- Two battery cells lie side by side in open saddles in a small robot. This part keeps them there when the robot falls from a table, whichever way up it lands.
- Cells: 13 mm across, 40 mm long, 10.4 g each, axes 19 mm apart. Their soft pouches must not be squeezed.
- Seat: a post midway between the cells, 24 mm long, its top 3.8 mm above the cells' axes. It takes one 2.2 x 8 mm screw in the middle, head 4.2 mm across.
- Load: a 0.75 m fall stopped within 2 mm gives 0.0104 x 9.81 x 375 = 38 N from each cell.
- Indoors; 30 a year; removed only to change the cells.

One arch over each cell, joined by a bridge on the post, holds both with the single screw. The bridge sits on the post, and the arches clear the cells by 0.2 mm, so tightening the screw does not press on the pouches. Each arch reaches 50 degrees past the top of its cell, which also stops it rolling outward.

In an upside-down fall, 38 N acts about 5 mm from where the arch leaves the bridge. Over a length of 24 mm and a thickness of 1.6 mm, that is 190 / 10.2 = 19 MPa. PLA bears this along its layers but less well across them, so the clip is printed standing on its end, with the whole arch profile in each layer. The bridge is 2.4 mm thick, which leaves 5.6 mm of the screw in the post.

The model, in build123d:

```python
"""Cell clip. Arches over both cells and keeps them in their saddles in a fall; z = 0 is its seat"""

from build123d import *

WALL = 1.6  # four beads
PLINTH_H = 1.2
FLOOR = WALL - PLINTH_H
CELL_D = 13
CELL_PITCH = 19
TAPE_T = 1
CELL_Z = FLOOR + 0.4 + TAPE_T + CELL_D / 2
CLIP_L, CLIP_T, CLIP_BRIDGE, CLIP_GAP, CLIP_WRAP = 24, 1.6, 2.4, 0.2, 50  # it reaches so many degrees past the top of each cell
CLIP_Z = CELL_Z + 3.8  # its seat on the base, which keeps the screw's force off the cells
SCREW_HOLE = 2.4

inner, axis_z = CELL_D / 2 + CLIP_GAP, CELL_Z - CLIP_Z
with BuildPart() as clip:
    with BuildSketch(Plane.YZ):
        with Locations((CELL_PITCH / 2, axis_z)):
            Circle(inner + CLIP_T)
        split(bisect_by=Plane((CELL_PITCH / 2, axis_z, 0), z_dir=Vector(0, 1, 0).rotate(Axis.Z, 90 - CLIP_WRAP)), keep=Keep.TOP)
        split(bisect_by=Plane.XZ, keep=Keep.BOTTOM)
        Rectangle(CELL_PITCH / 2, CLIP_BRIDGE, align=(Align.MIN, Align.MIN))
        with Locations((CELL_PITCH / 2, axis_z)):
            Circle(inner, mode=Mode.SUBTRACT)
        mirror(about=Plane.YZ)
    extrude(amount=CLIP_L / 2, both=True)
    with Locations((0, 0, CLIP_BRIDGE)):
        Hole(SCREW_HOLE / 2)

result = clip.part
```
